The job is the fixed ring of a crossed roller bearing that carries the output of a small gear unit. Take z = 0 at the unit's output face, rising inward.

There are 32 rollers, 4 mm in diameter and 3.9 mm long with 0.3 mm chamfers, tipped 45° to either side in turn. Their centres lie on 41.2 mm at z = 9.8, and they must fill the row completely. The inner ring's lands are 40.2 mm across. A lip seal, 47 mm outside and 4 mm wide, starts at z = 1. At z = 16.5 the ring meets a housing with a 47.98 mm spigot, 2 mm long, and ten M3 threads on 55.5 mm, 9 mm deep, first at 0°. The M3 screws are 20 mm long. That joint is sealed by an O-ring of 1 mm cord round the spigot.

The unit is pushed through a 63 mm machine bore. Tilting moment is 50 N m, and no play is allowed. We build 3,000 a year.

The worst roller carries 4 × 50 / (32 × 0.0206) × √2 = 430 N, so the raceway must be hard: 100Cr6, turned, induction hardened there and ground.

A ring split at the row would be easy to fill, but its joint would then set the preload. I keep it whole and fill it through a 6 mm radial hole. A tipped roller needs about 5.2 mm. The hole stands at 18°, midway between two screw holes, and a 2 mm cross hole takes a pin that holds its plug. A dimple beside it is there to show which way round the plug goes, but the plug is drawn alike both ways round, so the dimple alone can't. Before the raceway is ground across the plug, its outer end needs a punch dot on the side toward the dimple.

The raceway is a 90° vee with a groove 1 mm wide at its root, so the wheel can finish both flanks. The outside is 62 mm, which passes the machine's bore. Screw heads seat at z = 4.5, so the 20 mm screws reach 8 mm into the housing. A 48 mm register takes the spigot, and a step 1.4 mm wide and 0.8 mm deep squeezes the O-ring.

The model, in FreeCAD:

```python
"""Outer race 42."""

import math
import FreeCAD as App
import Part
from FreeCAD import Vector

EDGE = 0.3  # edge break and lead-in
FOOT = 0.4  # blend at the foot of a pilot or collar
CLEAR = {3: 3.4, 4: 4.5, 5: 5.5}
DRILL_POINT = 140
ROLLER_GAP = 1  # between the lands of the two races
PRELOAD = 0.004  # each bearing is measured, and filled with the grade of roller that is this much too thick for it
RELIEF = 1  # width of the groove in the root of a raceway
PIN = 2
GLAND_WIDTH, GLAND_DEPTH = 1.5, 0.8

RIM_SCREW = 3
SHOULDER_Z, SEAM_Z = 4.5, 16.5  # the outer race's screw face and its joint with the housing
REGISTER_LENGTH = 2
SEAL_WIDTH = 4

# A cross roller bearing, filled through a plug in its one-piece outer race.
pitch_d = 41.2
race_z = 9.8
roller = 4
outside = 62
plug_d = 6
plug_angle = 18
pin_circle = 57
reach = (roller - PRELOAD) / math.sqrt(2)  # From the middle of a roller to the root of either raceway.

# A cup unit; z runs from the output face toward the motor.
seal_d = 47
seal_z = 1
collar_d = 49.5
rim = (10, 55.5)  # count, circle
clear_d = 45  # room round the cup
seam_band = (0.2, 2)  # a shallow step round the outer race at its seam: depth, length
register = clear_d + 3  # The housing's spigot in the outer race.

ORIGIN, AXIS = Vector(0, 0, 0), Vector(0, 0, 1)


def C(size=EDGE):
    """A chamfer on a corner of a half section."""
    return "chamfer", size


def R(size):
    """A radius on a square corner of a half section."""
    return "fillet", size


def half_section(*corners):
    """The half section of a turned piece, from its corners: diameter, z and perhaps C() or R()."""
    points = [Vector(c[0] / 2, 0, c[1]) for c in corners]
    worked = []  # where each corner begins and ends, and the edge across it
    for i, c in enumerate(corners):
        p = points[i]
        if len(c) < 3:
            worked.append((p, p, []))
            continue
        operation, size = c[2]
        start = p + (points[i - 1] - p).normalize() * size
        end = p + (points[(i + 1) % len(points)] - p).normalize() * size
        if operation == "chamfer":
            edge = Part.LineSegment(start, end)
        else:
            centre = start + end - p
            edge = Part.Arc(start, centre + (p - centre).normalize() * size, end)
        worked.append((start, end, [edge.toShape()]))
    edges = []
    for (_, end, edge), following in zip(worked, worked[1:] + worked[:1]):
        edges += edge + [Part.LineSegment(end, following[0]).toShape()]
    return Part.Face(Part.Wire(edges))


def turned(*corners):
    return half_section(*corners).revolve(ORIGIN, AXIS, 360)


def point_length(d):
    return d / 2 / math.tan(math.radians(DRILL_POINT / 2))


def drill(part, count, circle, phase, d, mouth):
    """Cuts a ring of like holes through the part, from the screw face to the seam."""
    depth = SEAM_Z - SHOULDER_Z
    hole = turned((0, 0), (d + 2 * mouth, 0), (d, mouth), (d, depth), (0, depth))
    hole.translate(Vector(circle / 2, 0, SHOULDER_Z))
    for k in range(count):
        part = part.cut(hole.rotated(ORIGIN, AXIS, phase + 360 * k / count))
    return part


def raceway():
    """Corners of a 90 degree raceway with its relief, in rising z."""
    land, flank = ROLLER_GAP / 2, reach - RELIEF / 2
    steps = ((land, reach - land), (flank, RELIEF / 2), (reach, RELIEF / 2))
    side = [(pitch_d + 2 * rise, half) for rise, half in steps]
    return [(d, race_z - half) for d, half in side] + [(d, race_z + half) for d, half in reversed(side)]


PLUG_MARK, PLUG_MARK_DEPTH = 1, 0.6  # a dimple beside the plug; the plug needs a dot that faces it, as the two were ground


def cut_plug_bore(part):
    dimple = turned((0, 0.1), (PLUG_MARK, 0.1), (PLUG_MARK, point_length(PLUG_MARK) - PLUG_MARK_DEPTH), (0, -PLUG_MARK_DEPTH))
    dimple.rotate(ORIGIN, Vector(0, 1, 0), 90)
    dimple.translate(Vector(outside / 2, 0, race_z))
    dimple.rotate(ORIGIN, AXIS, plug_angle + math.degrees((plug_d + 2.4 * PLUG_MARK) / outside))
    bore = Part.makeCylinder(plug_d / 2, outside, Vector(pitch_d / 2 - 1, 0, race_z), Vector(1, 0, 0))
    bore.rotate(ORIGIN, AXIS, plug_angle)
    return part.cut(dimple).cut(bore)


def outer_race_profile():
    bore, floor = pitch_d + ROLLER_GAP, SEAM_Z - REGISTER_LENGTH - 0.2
    rebate = register + 2 * (GLAND_WIDTH - 0.1)
    depth, length = seam_band
    seam = [(outside, SEAM_Z - length - depth), (outside - 2 * depth, SEAM_Z - length), (outside - 2 * depth, SEAM_Z, C(0.2))]
    return [(seal_d, seal_z, C()), (collar_d, seal_z, C(0.2)), (collar_d, SHOULDER_Z, R(FOOT)), (outside, SHOULDER_Z, C(0.5)),
            *seam, (rebate, SEAM_Z), (rebate, SEAM_Z - GLAND_DEPTH), (register, SEAM_Z - GLAND_DEPTH, C(0.2)),
            (register, floor), (bore, floor, C()), *reversed(raceway()),
            (bore, seal_z + SEAL_WIDTH, C()), (seal_d, seal_z + SEAL_WIDTH)]


part = turned(*outer_race_profile())
part = drill(part, rim[0], rim[1], 0, CLEAR[RIM_SCREW], mouth=0.1)  # rim screw holes
part = drill(part, 1, pin_circle, plug_angle, PIN, mouth=0.2)  # plug pin hole
part = cut_plug_bore(part)

result = part
Part.show(result)
```
